We need the post that guides the sprung block of an AGV drive wheel. Two posts hang from a top plate, and a ball bush runs on each.

Datum is the underside of the plate.
- Plate: a recess of 20.02 mm diameter, 4 mm deep above the datum. An M8 screw comes down through it and reaches 12 mm into the post.
- Ball bush: for a 20 mm shaft, 80 mm long. Its lower end moves between 106 mm below the datum (wheel hanging) and 86 mm.
- A stop washer, 31 mm across, catches the bush's lower end at 106 mm. Its M8 screw also reaches 12 mm into the post.

The worst case is a sideways skid, which bends each post with about 46 N m at the plate. The hall is dry and indoors. Quantity: 600 a year.

The bush's balls roll directly on this part, so it needs a hard, ground surface over its whole length. Ready-hardened and ground 20 mm shafting already has that. The shop only saws it, faces and taps the ends on a lathe, and blackens it.

The length follows from the two ends: 4 mm in the recess plus 106 mm down to the stop washer makes 110 mm. The washer then lies flat on the post's foot, with no step or groove to cut into hardened steel.

Both ends have the same M8 thread, 16 mm deep, which takes the 12 mm of screw with room to spare. The post can go in either way up.

Bending is mild. At the tapped end the section modulus is about 765 mm³, so 46 N m gives 60 MPa. Chamfers of 0.5 mm lead the post into the recess and past the bush's seals.

CAD program (CadQuery, mm):

```python
"""Guide post. Origin: the middle of its foot, with Z up; the brief's datum, the underside of the plate, lies at z = 106."""

import math
import cadquery as cq

LEAD = 0.5  # lead-in and edge chamfer
BREAK = 0.3  # the same on small pieces
PITCH = {3: 0.5, 4: 0.7, 5: 0.8, 6: 1, 8: 1.25}
TAP_DRILL = {3: 2.5, 4: 3.3, 5: 4.2, 6: 5, 8: 6.8}
DRILL_POINT = 140
RUN_OUT = 3  # pitches of plain hole under a blind thread
TYRE_D = 140
AXLE_Z = TYRE_D / 2
AXLE_DROP = 66  # below the block's top
BLOCK_TOP = AXLE_Z + AXLE_DROP
POST_RECESS = 4
GAP = 34  # block to plate, wheel hanging
PLATE_Z = BLOCK_TOP + GAP
POST_D = 20
POST_THREAD_L = 16  # M8 at both ends
BUSH_FLANGE_T = 8
BUSH_L = 80  # the long type, for the moment of the overhung wheel
BUSH_TOP = BLOCK_TOP + BUSH_FLANGE_T
POST_FOOT = BUSH_TOP - BUSH_L
POST_L = PLATE_Z + POST_RECESS - POST_FOOT


def blind_hole(d, depth, pilot, deeper):
    """The profile of a tapped or reamed hole, with its pilot and the drill's point, from z = 0 inward."""
    point = pilot / 2 / math.tan(math.radians(DRILL_POINT / 2))
    return [(d + 2 * BREAK, 0), (d, BREAK), (d, depth), (pilot, depth), (pilot, depth + deeper), (0, depth + deeper + point)]


def tapped(size, depth):
    return blind_hole(size, depth, TAP_DRILL[size], RUN_OUT * PITCH[size])


def hole(profile):
    """The solid that a hole takes away, along +Z from z = 0."""
    points = [(0, 0)] + [(d / 2, z) for d, z in profile]
    return cq.Workplane("XZ").polyline(points).close().revolve(360, (0, 0, 0), (0, 1, 0))


thread = hole(tapped(8, POST_THREAD_L))

post = (
    cq.Workplane("XY")
    .circle(POST_D / 2)
    .extrude(POST_L)
    .faces("<Z or >Z")
    .edges()
    .chamfer(LEAD)
    .cut(thread)
    .cut(thread.mirror("XY").translate((0, 0, POST_L)))
)

result = post
```
